Air rises through narrow ducts inside the coils of a fanless transformer. Spacers must keep those ducts open against the pull of the layers outside them for the whole service life.

- Each duct is 10 mm deep, between two flat layers of a coil 226 mm high.
- The spacers stand upright, 60 mm apart in one duct and 30 mm apart in another. They should block as little air as possible.
- Strip with a paper covering lies taut over them; sharp edges would cut it.
- In a short circuit the layer on one side is pressed against the other at up to 0.45 MPa. At 30 mm spacing that is about 14 N on each millimetre of a spacer's length.
- They are set by hand, so their height in the coil varies by several millimetres.
- Hot spots reach 220 °C.
- Thirty in each transformer: 12,000 a year.

At 12,000 a year with one constant section, these are sawn lengths of a pultruded profile. Class 220 glass polyester suits the hot spot and does not conduct between the layers.

The section is a dogbone, 10 mm deep to set the duct and 8 mm wide so that it stands steady under the pull of the strip. A 3 mm radius flute in each side narrows the middle to 4 mm. The two flutes give about 16 mm² of the 80 mm² back to the air. The waist still carries the short-circuit load at 14 / 4 = 3.5 MPa, which is little for this material. The outer corners are rounded to 1 mm to spare the covering.

The stick is 244 mm long, 9 mm more than the coil at each end. If it is set a few millimetres high or low, the layers are still supported over their whole height.

CAD program (CadQuery, mm):

```python
"""Duct stick."""

import cadquery as cq

DUCT = 10  # depth of the air duct, which the stick sets
STICK_W = 8
STICK_L = 244
STICK_WAIST, STICK_FLUTE, STICK_R = 4, 3, 1


def make_duct_stick():
    """Pultruded dogbone, 8 x 10."""
    flutes = (
        cq.Workplane("XY")
        .rarray(STICK_WAIST + 2 * STICK_FLUTE, 1, 2, 1)
        .circle(STICK_FLUTE)
        .extrude(STICK_L / 2, both=True)
    )
    return (
        cq.Workplane("XY")
        .box(STICK_W, DUCT, STICK_L)
        .edges("|Z")
        .fillet(STICK_R)
        .cut(flutes)
    )


result = make_duct_stick()
```
